A wide drawer in a make-up chest is opened by a swinging handle, pulled with one or two fingers and at worst with 70 N. It hangs in two fixed eyes, 37 mm apart between centres, each 3.7 mm in bore and 2.7 mm wide, whose common axis lies 3.8 mm in front of the wood and 40 mm above the lower edge of a 60 mm high front. The eyes are slipped on its ends before they are fixed. It must swing out level, fall back by its own weight and not knock on the wood; 300 a year, with no dies.

Sections that change along a curve suit sand casting, and phosphor bronze gives strength and weight to fall back. The handle is then tumbled.

Its 2.8 mm pivots point inward and reach 2.6 mm past the eyes. That is about as thin as a sand casting should go, and leaves 0.9 mm of play for a rough surface.

The bows swing wide of the eyes and thicken to 3.5 mm, because the stress is highest there: 35 N x 7.2 mm / 4.2 mm³ = 60 MPa. The grip swells to 5.6 mm in the middle, where the finger pulls, and rises 1.8 mm there.

Hanging, the grip clears the wood by 3.8 - 2.8 = 1 mm. That alone does not keep it from knocking: let go from level, it swings past plumb and after about 4° the grip strikes bare wood. So the front's designer is asked for a 5 mm disc of 1 mm leather, glued to the front behind the middle of the grip, 24 mm above the lower edge, before the handle is fitted. The disc will fill the gap, so that the grip lands on leather as it reaches plumb. The model still lacks this disc, and without it the handle knocks on the wood. Swung out level, it leaves more than 15 mm behind it for a fingertip. The whole drops about 19.5 mm below its axis, well within the front.

The part in CadQuery (millimetres):

```python
"""Long bail, lying flat. The eyes' common axis is x, with the origin midway between them; it hangs toward -y, and the wood is toward -z."""

from math import pi, sin, sqrt
import cadquery as cq

SPAN, DROP = 37, 17.5
ROD_D, BOW_D = 2.8, 3.5
BELLY_D, BELLY_RISE = 5.6, 1.8
BAIL_TIP, BAIL_STRAIGHT, BAIL_R, BAIL_STATIONS = 4, 1.2, 6, 48
LEAD_IN = 0.4

shoulder = SPAN / 2 + BAIL_STRAIGHT
side = shoulder + BAIL_R
knee = side - (DROP - BAIL_R)

tips = (
    cq.Workplane("YZ", origin=(shoulder, 0, 0))
    .circle(ROD_D / 2)
    .extrude(-BAIL_STRAIGHT - BAIL_TIP)
    .faces("<X")
    .chamfer(LEAD_IN)
    .mirror("YZ", union=True)
)

path = (
    cq.Workplane("XY")
    .moveTo(shoulder, 0)
    .threePointArc(
        (shoulder + BAIL_R * sqrt(0.5), -BAIL_R * (1 - sqrt(0.5))),
        (side, -BAIL_R),
    )
    .tangentArcPoint((knee, -DROP), relative=False)
    .spline([(0, BELLY_RISE - DROP)], tangents=[(-1, 0), (-1, 0)], includeCurrent=True)
    .spline([(-knee, -DROP)], tangents=[(-1, 0), (-1, 0)], includeCurrent=True)
    .tangentArcPoint((-side, -BAIL_R), relative=False)
    .tangentArcPoint((-shoulder, 0), relative=False)
    .wire()
    .val()
)

sections = []
for f in [i / BAIL_STATIONS for i in range(BAIL_STATIONS + 1)]:
    turned = min(min(f, 1 - f) * path.Length() / BAIL_R, pi / 2)
    diameter = ROD_D + (BOW_D - ROD_D) * sin(turned) + (BELLY_D - BOW_D) * sin(pi * f) ** 10
    station = cq.Plane(origin=path.positionAt(f), xDir=(0, 0, 1), normal=path.tangentAt(f))
    sections.append(cq.Workplane(station).circle(diameter / 2).val())

result = tips.union(cq.Workplane(obj=cq.Solid.makeLoft(sections)))
```
